Front cover for a robot's round base. Datum: base centre on the floor, x right, front is -y, z up; mm.

It runs from the bumper (z 78) to a sensor slot's lip (z 360). The plan is nearly elliptical: 240 to the side and 244 ahead at z 78, leaning in to 225 at z 391. It meets the rear cover at y 0 and must slide off forward with the body above in place. Straps behind the seam offer M4 threads at y -9, z 115 and 300.

Behind it look out: a camera 90 by 22 at z 266; a sensor hood 32 by 24 at z 203; two lamp lenses, x 78 to 99 at z 101, widening to 78 to 116 at z 262; two 40 mm loudspeakers at z 292, facing 34 degrees outward from x 101. A tinted black panel, 150 wide from z 102 to 372, is glued on the cover's front; the camera and the hood's floor ranger look through it. Six 16 mm sonars snap into a 3 mm wall, square to it, at bearings 35, 41.5 and 68 degrees each side, z 159, 280, 327. Suitcases knock it. 3,000 a year.

A large visible shell with many openings, 3,000 times a year, is a moulding: ABS with the 3 mm wall that the sonars snap into. The half is widest at its seam, so it leaves the mould along y, the same way it slides off the robot.

I cut the larger front openings along y so that the tool forms them without slides: 100 by 36 mm for the camera, 40 by 36 mm for the sensor hood, and the two tapered lamp windows. Each loudspeaker gets eleven slots, 3.6 mm high at 8.2 mm pitch. From the fifth slot up they are long enough to be crossed by a 3 mm upright rib.

The sonar holes, 16.2 mm, the 4.5 mm screw holes and four 5 mm pinholes are not in line with the pull, and are drilled in a jig. Nothing behind the cover uses the pinholes, so they can be left out. The edge stops 0.2 mm short of y 0, half of a 0.4 mm seam. A thicker band runs round the foot, and a panel on each flank stands 0.8 mm proud.

The model, in CadQuery:

```python
"""Skirt."""

import math
import cadquery as cq

WALL = 3
SKIRT_FOOT = (240, 244, 244, 0.72)
SKIRT_HEAD = (225, 225, 225, 0.97)
SKIRT_Z0, SKIRT_Z1 = 78, 360
FOOT_Z1 = 97  # top of the band round the skirt's foot
SPLIT = 0.4  # the seam between the skirt's two halves
FLANK = [(0, 99), (131, 101), (171, 156), (180, 195), (169, 204), (174, 218), (166, 234), (151, 242), (154, 259), (120, 272), (0, 275)]  # the raised panel on each side: y, z
FLANK_PROUD = 0.8
SLOT_Z0, SLOT_Z1 = 370, 391
WEDGE_Y = -135  # tip of the lidar's blind wedge
CAMERA_Z = 266
LIGHT_BAR = [(78, 101), (99, 101), (103, 180), (116, 262), (78, 262)]
GRILLE_X, GRILLE_Z0, GRILLE_PITCH, GRILLE_SLOT = 92, 272, 8.2, 3.6
GRILLE_ENDS = [123, 128, 133, 137, 141, 144, 145, 145, 145, 145, 145]
GRILLE_RIB_X, GRILLE_RIB = 135, 3
SONARS, SONAR_D = [(35, 159), (41.5, 280), (68, 327)], 16  # bearing from straight ahead, z
PINHOLES, PINHOLE_D = [(35.5, 222), (52, 330)], 5  # bearing, z
SEAM_SCREW_Y = 9
SEAM_SCREW_Z = (115, 300)
SHEET = 2  # thickness of the floor ranger's bracket
RANGER_Z, RANGER_ARM, RANGER_TILT = 162, 49, 20  # the floor ranger sees a stair 640 ahead of the castors; stopping from 1.2 m/s at 1.5 m/s2 takes 480
RANGER = (28, 20, 13)

SIDE_LEAN = math.atan2(SKIRT_FOOT[0] - SKIRT_HEAD[0], SLOT_Z1 - SKIRT_Z0)


def front(y, z=0):
    """The upright plane at y, seen from the front: it takes (x, z) and faces -y."""
    return cq.Workplane("XZ", origin=(0, y, z))


def both_sides(half):
    return half + [(-x, z) for x, z in half[::-1] if x]


def hoop(section, z, inset=0):
    """The smooth outline of a section at height z, set in by inset."""
    half, ahead, behind, roundness = section

    def at(turn):
        s, c = math.sin(turn), math.cos(turn)
        r = roundness + (1 - roundness) * (s ** 10 + c ** 10) ** -0.1
        return cq.Vector(-half * r * s, (behind if c > 0 else ahead) * r * c, z)

    turns = [(k + 8) * math.pi / 32 for k in range(64)]
    points = [at(t) + cq.Vector(0, 0, inset).cross((at(t + 0.001) - at(t - 0.001)).normalized()) for t in turns]
    return cq.Wire.assembleEdges([cq.Edge.makeSpline(points, periodic=True, parameters=list(range(65)))])


def stack(*hoops):
    """A solid with straight flanks through hoops of (section, z, inset)."""
    return cq.Solid.makeLoft([hoop(*h) for h in hoops], True)


def cone_section(z):
    share = (z - SKIRT_Z0) / (SLOT_Z1 - SKIRT_Z0)
    return [low + share * (high - low) for low, high in zip(SKIRT_FOOT, SKIRT_HEAD)]


def column(inset):
    """The room inside the skirt's wall, carried on past both its ends."""
    return stack(*[(cone_section(z), z, inset) for z in (SKIRT_Z0 - 40, SLOT_Z1 + 30)])


def banded(inset=0):
    """The cone with the band round its foot."""
    section = cone_section(FOOT_Z1)
    return stack((SKIRT_FOOT, SKIRT_Z0, inset - 0.5), (section, FOOT_Z1 - 1.5, inset - 1.1), (section, FOOT_Z1, inset), (SKIRT_HEAD, SLOT_Z1, inset))


def on_flank(body, bearing, z):
    """A place on a body's flank, facing outward with its y upward. The bearing counts from straight ahead."""
    ray = cq.Vector(math.sin(math.radians(bearing)), -math.cos(math.radians(bearing)), 0)
    start = cq.Vector(0, 0, z)
    inside = cq.Edge.makeLine(start, start + ray * 400).intersect(body)
    point = max((v.Center() for v in inside.Vertices()), key=lambda p: p.dot(ray))
    vertex = cq.Vertex.makeVertex(*point.toTuple())
    normal = min(body.Faces(), key=lambda f: f.distance(vertex)).normalAt(point)
    return cq.Plane(point, cq.Vector(0, 0, 1).cross(normal), normal)


cone = banded()

# the lidar's view, with its bevelled lower lip. The wedge that is left hides posts and cables
wedge = (
    cq.Workplane("XY", origin=(0, 0, SKIRT_Z1 - 9))
    .polyline([(0, WEDGE_Y), (480, WEDGE_Y + 480), (-480, WEDGE_Y + 480)])
    .close()
    .extrude(52)
)
lip = stack((SKIRT_HEAD, SKIRT_Z1 - 10, -9), (SKIRT_HEAD, SLOT_Z0, 6))
slot = (
    cq.Workplane("XY", origin=(0, 0, SKIRT_Z1 - 8))
    .rect(520, 520)
    .extrude(50)
    .cut(wedge)
    .cut(cq.Workplane(obj=lip))
)

outline = both_sides(FLANK)
flanks = (
    cq.Workplane("YZ", origin=(-260, 0, 0))
    .placeSketch(cq.Sketch().polygon(outline + outline[:1]).vertices().fillet(2))
    .extrude(520)
    .intersect(cq.Workplane(obj=column(-FLANK_PROUD)))
)

skirt = cq.Workplane(obj=cone).cut(slot).union(flanks).cut(cq.Workplane(obj=column(WALL)))

# sonars and pinholes
SKIRT_HOLES = [(bearing, z, SONAR_D + 0.2) for bearing, z in SONARS] + [(bearing, z, PINHOLE_D) for bearing, z in PINHOLES]
for hand in (-1, 1):
    for bearing, z, diameter in SKIRT_HOLES:
        place = on_flank(cone, hand * bearing, z)
        skirt = skirt.cut(cq.Workplane(place).workplane(offset=-2 * WALL).circle(diameter / 2).extrude(3 * WALL))

# seam screws, square to the leaning sides
strap_face = cq.Plane(
    origin=(SKIRT_FOOT[0] - WALL - 0.45, 0, SKIRT_Z0),
    xDir=(0, 1, 0),
    normal=(math.cos(SIDE_LEAN), 0, math.sin(SIDE_LEAN)),
)
seam_holes = (
    cq.Workplane(strap_face)
    .workplane(offset=-2 * WALL)
    .pushPoints([(-SEAM_SCREW_Y, z - SKIRT_Z0) for z in SEAM_SCREW_Z])
    .circle(4.5 / 2)
    .extrude(5 * WALL)
)
skirt = skirt.cut(seam_holes).cut(seam_holes.mirror("YZ"))

# the front half
skirt = skirt.intersect(
    cq.Workplane("XY")
    .box(520, 260, SKIRT_Z1, centered=(True, False, False))
    .translate((0, -260 - SPLIT / 2, 0))
)

# the camera looks through the black panel
skirt = skirt.cut(front(-190, CAMERA_Z).rect(100, 36).extrude(70).edges("|Y").fillet(4))

# and so does the floor ranger
tilt = math.radians(RANGER_TILT)
ranger_eye_z = RANGER_Z + RANGER_ARM * math.cos(tilt) - (SHEET / 2 + RANGER[2]) * math.sin(tilt)
skirt = skirt.cut(front(-190, ranger_eye_z).rect(40, 36).extrude(70).edges("|Y").fillet(4))

light_bar = front(-170).polyline(LIGHT_BAR).close().extrude(90).edges("|Y").fillet(3)
skirt = skirt.cut(light_bar).cut(light_bar.mirror("YZ"))

grille = front(-160)
for row, end in enumerate(GRILLE_ENDS):
    ribbed = end > GRILLE_RIB_X + GRILLE_RIB / 2 + GRILLE_SLOT
    for a, b in [(GRILLE_X, GRILLE_RIB_X - GRILLE_RIB / 2), (GRILLE_RIB_X + GRILLE_RIB / 2, end)] if ribbed else [(GRILLE_X, end)]:
        grille = grille.moveTo((a + b) / 2, GRILLE_Z0 + row * GRILLE_PITCH).slot2D(b - a, GRILLE_SLOT)
grille = grille.extrude(90)
skirt = skirt.cut(grille).cut(grille.mirror("YZ"))

result = skirt
```
